An outdoor resistor cabinet, built 120 times a year, needs a removable cover for the top of its front wall; it must shed rain, keep out a 12.5 mm ball and give at least 0.01 m² of outlet for air warmed by 2.25 kW inside. Measured from the cabinet's centre plane and the floor, it seats on two upright flanges and meets M6 threads at 554 mm to either side, at heights of 1138, 1207, 1262, 1388 and 1515 mm, which may stray 3 mm sideways with the welded frame. The wall below ends at 1125 mm and lies 4 mm behind the seating plane, the door reaches up to 1098 mm, the side walls' outer faces stand 579 mm out, and the roof's rim hangs down to 1565 mm with its inner face 24 mm in front of the seating plane.

Rain and hot air have to pass the same wall in opposite directions, so the panel is a flat sheet with louvres that open downward. Each mouth is 5 mm high, too low for the 12.5 mm ball, and about 69 mm wide. Four rows of eight give 32 x 5 x 69 = 11,000 mm², or 0.011 m².

The sheet runs from 1112 to 1576 mm. It therefore laps the wall below by 13 mm and ends 11 mm up behind the roof's rim, while 14 mm remain above the door. Its width of 1154 mm stays within the side walls.

I use 2 mm stainless 304, which needs no paint outdoors, and punch it on a turret press, where one forming tool makes every louvre. The ten fixing slots are 12 x 7 mm and lie level. Round an M6 screw they leave 3 mm each way, which is the frame's error. There are no bends, so once its screws are out the panel drops 12 mm, clear of the roof's rim, and comes off forward.

CAD program (FreeCAD, mm):

```python
"""Upper front panel."""

import FreeCAD as App
import Part
from FreeCAD import Vector

FRAME_Y = 571
T = 2
UPPER = (1112, 1576)  # bottom and top edges of the band
SCREW_IN, SCREW_HOLE = 17, 7
SCREW_SLOT = (12, SCREW_HOLE)
UPPER_SCREWS = [1138, 1207, 1262, 1388, 1515]
LOUVRE_L, LOUVRE_W, LOUVRE_H = 78, 17, 7
FRONT_COLUMNS = [134 * (i - 3.5) for i in range(8)]
UPPER_FRONT_ROWS = [1185 + 104 * i for i in range(4)]


def grid(us, vs):
    return [(u, v) for u in us for v in vs]


SCREW_Y = FRAME_Y - SCREW_IN
UPPER_FRONT = dict(ends=(-FRAME_Y - 3 * T, FRAME_Y + 3 * T), band=UPPER, louvres=grid(FRONT_COLUMNS, UPPER_FRONT_ROWS),
                   holes=grid((-SCREW_Y, SCREW_Y), UPPER_SCREWS))


def prism(points, direction):
    return Part.Face(Part.makePolygon(points + points[:1])).extrude(direction)


def screw_slot():
    length, width = SCREW_SLOT
    r = width / 2
    c = length / 2 - r
    wire = Part.Wire([
        Part.LineSegment(Vector(-c, -r, 0), Vector(c, -r, 0)).toShape(),
        Part.Arc(Vector(c, -r, 0), Vector(c + r, 0, 0), Vector(c, r, 0)).toShape(),
        Part.LineSegment(Vector(c, r, 0), Vector(-c, r, 0)).toShape(),
        Part.Arc(Vector(-c, r, 0), Vector(-c - r, 0, 0), Vector(-c, -r, 0)).toShape(),
    ])
    return Part.Face(wire).extrude(Vector(0, 0, T))


def louvre_hood():  # open downward
    section = prism([Vector(-LOUVRE_L, -LOUVRE_W / 2, 0),
                     Vector(-LOUVRE_L, LOUVRE_W / 2, 0),
                     Vector(-LOUVRE_L, -LOUVRE_W / 2, LOUVRE_H)],
                    Vector(2 * LOUVRE_L, 0, 0))
    top = LOUVRE_L / 2 - LOUVRE_H  # ends slope at 45 degrees
    front = prism([Vector(-LOUVRE_L / 2, -LOUVRE_W, 0),
                   Vector(LOUVRE_L / 2, -LOUVRE_W, 0),
                   Vector(top, -LOUVRE_W, LOUVRE_H),
                   Vector(-top, -LOUVRE_W, LOUVRE_H)],
                  Vector(0, 2 * LOUVRE_W, 0))
    return section.common(front)


def panel(ends, band, louvres, holes):
    """x runs along the wall, y is the height above the floor, z points outward from the inner face."""
    hood = louvre_hood()
    slot = screw_slot()
    sheet = Part.makeBox(ends[1] - ends[0], band[1] - band[0], T, Vector(ends[0], band[0], 0))
    sheet = sheet.cut([slot.translated(Vector(u, v, 0)) for u, v in holes])
    sheet = sheet.multiFuse([hood.translated(Vector(u, v, T)) for u, v in louvres])
    sheet = sheet.cut([hood.translated(Vector(u, v, 0)) for u, v in louvres])
    return sheet.removeSplitter()


result = panel(**UPPER_FRONT)
Part.show(result)
```
